A motor's power leads, four of 4 mm and four thinner ones, come up through a 26.8 mm hole in the flat top of its housing and must reach a socket that points to the rear. The housing has four M3 threads on a 31.75 mm square round the hole, and a bush 26.6 mm across stands 4 mm out of it; the socket has a 39 mm square flange, M3 screws on the same pitch, and a barrel 31.75 mm across that reaches 12.7 mm behind the flange. Both joints have gaskets squeezed to 0.8 mm and must meet IP65, there is 74 mm of height above the housing, and 3,000 are made a year.

A closed, hollow corner with two square faces is a natural die casting: A380, parted along its middle plane, with one slide for the upright bore and one for the socket's.

The upright bore is 27 mm, so the bush centres the elbow. The socket's axis is 32.7 mm above the foot, and the whole casting is 53 mm high, within the 74 allowed. The socket's face is 28 mm from the column's axis. Its seat is 12.2 mm deep, since the gasket holds the barrel back to 11.9 mm. About 1.4 mm of wall remains beside and below this seat, the thinnest place as cast. Drilling for the two upper socket screws then leaves a skin of only 0.4 mm beside the end of each hole. Should it break through, no water gets in, since the gasket seals between these holes and the seat.

Both square faces are 41 mm wide and are milled after casting, which removes the parting line from under the gaskets. The column's corners are fluted to make room for the foot's screw heads. The two screws under the socket need a short key.

CAD program (CadQuery, mm):

```python
"""Power elbow.

z counts up from the foot's milled face, which lies 0.8 above the housing. The die parts along y = 0, and the socket's face looks to -x, the motor's rear.
"""

from math import radians, sin, tan
import cadquery as cq

STOCK = 0.5  # on the machined faces of castings
DRAFT = 1
PITCH = {3: 0.5, 4: 0.7, 5: 0.8, 6: 1, 8: 1.25, 10: 1.5, 20: 1.5}  # M20 is a fine thread, the others are coarse
TAP_DRILL = {3: 2.5, 4: 3.3, 5: 4.2, 6: 5, 8: 6.8, 10: 8.5, 20: 18.5}
CLEARANCE = {3: 3.4, 4: 4.5, 5: 5.5, 8: 9}
DRILL_ANGLE = 140
GASKET_GAP = 0.8
ELBOW_SQUARE = 41
ELBOW_PITCH = 31.75
FOOT_T, COLUMN, COLUMN_H, FLUTE = 6.2, 35, 51.5, 10.5
SOCKET_H, SOCKET_PLATE_FROM, SOCKET_FACE = 32.7, 21.5, 28
COLUMN_BORE, NECK_BORE = 27, 24
BARREL_D, BARREL_L, BARREL_PLAY = 31.75, 12.7, 0.3  # the socket's rear barrel


def outline(corners, plane="XY", origin=(0, 0, 0)):
    """A closed wire through corners, each (u, v) or (u, v, radius)."""
    points, runs = [cq.Vector(*c[:2]) for c in corners], []
    for k, corner in enumerate(corners):
        point = points[k]
        if len(corner) == 2:
            runs.append((point,))
            continue
        r = corner[2]
        back, on = (points[k - 1] - point).normalized(), (points[(k + 1) % len(points)] - point).normalized()
        half = back.getAngle(on) / 2
        reach = r / tan(half)
        middle = point + (back + on).normalized() * (r / sin(half) - r)
        runs.append((point + back * reach, middle, point + on * reach))
    end = runs[0][0]
    wire = cq.Workplane(plane, origin=origin).moveTo(end.x, end.y)
    for start, *arc in runs:
        if (start - end).Length > 1e-6:
            wire = wire.lineTo(start.x, start.y)
        end = start
        if arc:
            wire = wire.threePointArc(*[(p.x, p.y) for p in arc])
            end = arc[-1]
    return wire.close()


def turned(corners):
    """A half section in XZ, revolved about Z."""
    return outline(corners, "XZ").revolve(360, (0, 0, 0), (0, 1, 0))


def corners_of(x, y):
    return [(x, y), (-x, y), (-x, -y), (x, -y)]


def slope(angle):
    return tan(radians(angle))


def drilled_depth(d, thread):
    return thread + 2 * PITCH[d]


def point_of(d):
    return d / 2 / slope(DRILL_ANGLE / 2)


def tapped(d, thread):
    """A countersunk tapped hole that goes down from z = 0 and ends in the drill's point."""
    core, depth, sink = TAP_DRILL[d] / 2, drilled_depth(d, thread), d / 2 + 0.3
    return turned([(0, 3), (sink, 3), (sink, 0), (d / 2, -0.3), (d / 2, -thread), (core, -thread), (core, -depth), (0, -depth - point_of(2 * core))])


ELBOW_SCREWS = corners_of(ELBOW_PITCH / 2, ELBOW_PITCH / 2)
SOCKET_THREADS = 6, 8  # the upper pair is blind, the lower goes through
BARREL_MOUTH = BARREL_D + BARREL_PLAY + 0.5


def half_block(x0, x1, z0, z1, half_width):
    """A drafted block on the -y side of the parting."""
    return outline([(x0, z0), (x1, z0), (x1, z1), (x0, z1)], "XZ").extrude(half_width, taper=DRAFT)


def elbow_block(x0, x1, z0, z1, half_width):
    """A block that is drafted both ways from the parting."""
    return half_block(x0, x1, z0, z1, half_width).mirror("XZ", union=True)


def column_core():
    top = COLUMN_H - 4
    return turned([(0, -1), (COLUMN_BORE / 2, -1), (COLUMN_BORE / 2 - top * slope(1.5), top, 2), (0, top)])


def neck_core():
    half = NECK_BORE / 2
    mouth = [(-half, SOCKET_H - half, half), (half, SOCKET_H - half, half), (half, SOCKET_H + half + 1, 5), (-half, SOCKET_H + half + 1, 5)]
    barrel = cq.Solid.makeCone(
        BARREL_MOUTH / 2,
        (BARREL_D + BARREL_PLAY) / 2,
        1 + BARREL_L - GASKET_GAP + BARREL_PLAY,
        cq.Vector(-SOCKET_FACE - 1, 0, SOCKET_H),
        cq.Vector(1, 0, 0),
    )
    return (
        outline(mouth, "YZ", origin=(-SOCKET_FACE - 1, 0, 0))
        .extrude(SOCKET_FACE + 1, taper=1.5)
        .union(cq.Workplane(obj=barrel))
    )


def elbow_casting():
    half, square = COLUMN / 2, ELBOW_SQUARE / 2
    lean = square * slope(DRAFT)
    quarter = [(half, 0), (half - 0.2, FLUTE, 1.5), (FLUTE + 0.3, FLUTE + 0.3, 4.5), (FLUTE, half, 1.5)]
    front = [(x, -y, *r) for x, y, *r in quarter[:0:-1]] + quarter
    plan = front + [(-x, -y, *r) for x, y, *r in front]
    foot = (
        elbow_block(-square, square, -STOCK - lean, FOOT_T + ELBOW_PITCH / 2 * slope(DRAFT), square)
        .faces("<Y or >Y")
        .edges("|Z")
        .fillet(3.5)
    )
    plate = (
        elbow_block(-SOCKET_FACE - STOCK - lean, -SOCKET_PLATE_FROM, SOCKET_H - square, SOCKET_H + square, square)
        .faces("<Y or >Y")
        .edges("|X")
        .fillet(4)
    )
    neck = (
        cq.Workplane("YZ")
        .moveTo(half, SOCKET_H)
        .lineTo(half, COLUMN_H + 2)
        .lineTo(-half, COLUMN_H + 2)
        .lineTo(-half, SOCKET_H)
        .threePointArc((0, SOCKET_H - half), (half, SOCKET_H))
        .close()
        .extrude(-SOCKET_PLATE_FROM - 2)
    )
    # the top edges are rounded on one side of the parting, then mirrored
    body = (
        outline(plan, origin=(0, 0, 1))
        .extrude(COLUMN_H + 1)
        .union(neck)
        .intersect(half_block(-40, 40, -5, COLUMN_H, square))
        .edges()
        .filter(lambda e: e.Center().z > COLUMN_H - 1 and abs(e.Center().y) > 0.1 and e.Center().x > -SOCKET_PLATE_FROM)
        .fillet(1.2)
        .mirror("XZ", union=True)
    )
    return foot.union(plate).union(body).cut(column_core()).cut(neck_core())


# the foot and the socket's face are milled
machined = cq.Workplane(origin=(-SOCKET_FACE, 0, 0)).box(100, 100, 100, centered=(False, True, False))
elbow = elbow_casting().intersect(machined)
elbow = elbow.cut(cq.Workplane("XY").pushPoints(ELBOW_SCREWS).circle(CLEARANCE[3] / 2).extrude(FOOT_T + 1))

socket_face = cq.Plane(origin=(-SOCKET_FACE, 0, SOCKET_H), xDir=(0, -1, 0), normal=(-1, 0, 0))
for pair, length in zip((ELBOW_SCREWS[:2], ELBOW_SCREWS[2:]), SOCKET_THREADS):
    hole = tapped(3, length).val()
    elbow = elbow.cut(cq.Workplane(socket_face).pushPoints(pair).eachpoint(lambda loc: hole.moved(loc), True))

result = elbow
```
